Design the plate that holds a small gearmotor under the leg of a balancing robot. Each motor has two of them, 7 mm apart, so we need forty a year.

Take the axle as datum. The motor can is 15.5 mm in diameter with flats 12 mm apart, above and below. The leg is a 2.7 mm sheet standing in the plane of the axle, square to your plate. Its lower edge is 7.5 mm above the axle, and a slot for a 2.7 mm plate runs up from there to 17 mm. Your plate laps into it from below.

The worst-placed plate carries 4.8 N from the wheel, and the two share a stall torque of 0.043 N·m. A sleeve of 11.5 mm radius stops against one face. The floor is 35 mm below the axle, and 15 mm must stay clear. Sheet thickness varies from batch to batch.

Loads of a few newtons suit 2.7 mm plywood, laser cut in one pass with no second step.

The lower part is a 13 mm radius about the axle. It backs the whole sleeve, leaves 5 mm of wood beside the can and stays 22 mm off the floor. Above, the plate tapers to a top 26.5 mm over the axle. A slot runs down from there to 17 mm, where it meets the root of the leg's slot.

A close fit all round would depend on every sheet, so the opening is 0.2 mm clear a side, with six bumps that grip by 0.05 mm: two on each flat and one on each round side. The bumps on a flat are 6 mm apart, so stall torque puts 43 / 6 = 7 N on a diagonal pair, shared by two plates. The slot has four such bumps, and only this small grip needs a trial cut.

CAD program (CadQuery, mm):

```python
"""Motor ring."""

from math import cos, radians, sin
import cadquery as cq

PLY = 2.7  # bamboo plywood
WHEEL_D = 70
AXLE_Z = WHEEL_D / 2
LAP_Z = 52  # where the slots of leg and ring meet
LAP_PLAY, LAP_MOUTH = 0.4, 0.4  # a slot's play and its lead-in
BUMP_R, BUMP_GRIP = 1.5, 0.05  # grip bumps in the slots and motor seats, set by a trial cut in each sheet
LAP_BUMPS = (2, 7.5)  # from a slot's root: two on each wall hold the ring square
RING_R, RING_TOP, RING_TOP_W, RING_CORNER = 13, 61.5, 11, 3
SEAT_PLAY, SEAT_BUMPS = 0.2, 6  # a side between the bumps that centre the motor, and their spacing on its flats
CAN_D = 15.5
MOTOR_FLATS = 12


def both_sides(places):
    return [(side * x, y) for side in (-1, 1) for x, y in places]


def motor_outline(d, flats, play=0):
    """A circle with a flat above and below."""
    flat_band = cq.Workplane("XY").rect(2 * d, flats + 2 * play).extrude(PLY)
    return cq.Workplane("XY").circle(d / 2 + play).extrude(PLY).intersect(flat_band)


def lap_slot(length):
    """Half of a cross lap, from its root at y = 0 to its mouth, with grip bumps on each wall."""
    half = (PLY + LAP_PLAY) / 2
    wall = [(half, 0), (half, length - LAP_MOUTH), (half + LAP_MOUTH, length)]
    bumps = (
        cq.Workplane("XY")
        .pushPoints(both_sides([(PLY / 2 - BUMP_GRIP + BUMP_R, y) for y in LAP_BUMPS]))
        .circle(BUMP_R)
        .extrude(PLY)
    )
    return (
        cq.Workplane("XY")
        .polyline(wall + [(-x, y) for x, y in wall[::-1]])
        .close()
        .extrude(PLY)
        .cut(bumps)
    )


def motor_seat():
    """A ring's opening: two bumps on each flat and one on each round side grip the can."""
    stand_off = 2 * (BUMP_R - BUMP_GRIP)
    flat_bumps = (
        cq.Workplane("XY")
        .rarray(SEAT_BUMPS, MOTOR_FLATS + stand_off, 2, 2)
        .circle(BUMP_R)
        .extrude(PLY)
    )
    side_bumps = (
        cq.Workplane("XY")
        .pushPoints(both_sides([((CAN_D + stand_off) / 2, 0)]))
        .circle(BUMP_R)
        .extrude(PLY)
    )
    return motor_outline(CAN_D, MOTOR_FLATS, SEAT_PLAY).cut(flat_bumps).cut(side_bumps)


seat = motor_seat()
slot = lap_slot(RING_TOP - LAP_Z)
top, shoulder = RING_TOP - AXLE_Z, (RING_R * cos(radians(25)), RING_R * sin(radians(25)))
ring = (
    cq.Workplane("XY")
    .moveTo(0, -RING_R)
    .threePointArc((RING_R, 0), shoulder)
    .tangentArcPoint((RING_TOP_W / 2, top), relative=False)
    .hLineTo(0)
    .mirrorY()
    .extrude(PLY)
    .edges("|Z")
    .edges(">Y")
    .fillet(RING_CORNER)
    .cut(seat)
    .cut(slot.translate((0, LAP_Z - AXLE_Z, 0)))
)

result = ring
```
